A roll of mulch film turns between two of these centring pieces, one in each end of its cardboard core. The core is 1,500 mm long, with a bore of either 50.8 or 76.2 mm, and both must fit without changing parts. Each piece turns on a fixed steel journal, 12.3 mm in diameter and 60 long. Its base faces the journal's shoulder, and a screw behind one journal presses the set together. With the small core, the core's mouth is 99 mm from the base. A full roll weighs about 37 kg. The thrust must be taken at the base, where one end has a felt brake, 3.4 mm thick when pressed, and the other a 2.5 mm washer. The place is dusty and wet, and 40 are needed a year.

Two core sizes call for two seats on one piece. The nose tapers from 48 to 51.8 mm over 34 mm and wedges into the small core. Behind it a steeper step, from 74 to 80 mm over 15 mm, centres the large one. The screw takes up the difference in position.

Acetal runs on the steel journal without grease, so dust has nothing to stick to. Turning from rod suits 40 a year, with no mould.

Half the roll weighs about 180 N and hangs 99 mm from the base, beyond the journal's end. The felt keeps the base 3.4 mm off the shoulder, so the journal reaches 56.6 mm into the piece. That loads the journal's tip with 180 x 99 / 56.6, about 315 N, which is little for acetal over a 12 mm bore.

The hole is 12.5 mm in diameter and blind, which keeps soil out at the nose. It is 66 mm deep, 6 mm more than the journal, so the thrust lands on the flat 80 mm base.

The model, in CadQuery:

```python
"""Stepped cone. Its nose centres a 2 inch core, and its step a 3 inch one"""

import cadquery as cq

CONE_D = 62
CONE_TIP = 48
CONE_LENGTH = 130
CONE_STEP_AT, CONE_STEP, CONE_STEP_LENGTH = 34, (74, 80), 15  # the step that seats a 3 inch core: its start behind the tip, its two diameters and its length
JOURNAL_D = 12
JOURNAL_LENGTH = 60

CONE_FLARE = (CONE_D - CONE_TIP) / (CONE_LENGTH - 6)

(small, large), step_at = CONE_STEP, CONE_LENGTH - CONE_STEP_AT

result = (
    cq.Workplane("XZ")
    .polyline([
        ((JOURNAL_D + 0.5) / 2, 0),
        (large / 2, 0),
        (large / 2, step_at - CONE_STEP_LENGTH),
        (small / 2, step_at),
        ((CONE_TIP + CONE_FLARE * CONE_STEP_AT) / 2, step_at),
        (CONE_TIP / 2, CONE_LENGTH),
        (0, CONE_LENGTH),
        (0, JOURNAL_LENGTH + 10),
        ((JOURNAL_D + 0.5) / 2, JOURNAL_LENGTH + 6.2),
    ])
    .close()
    .revolve(360, (0, 0, 0), (0, 1, 0))
)
```
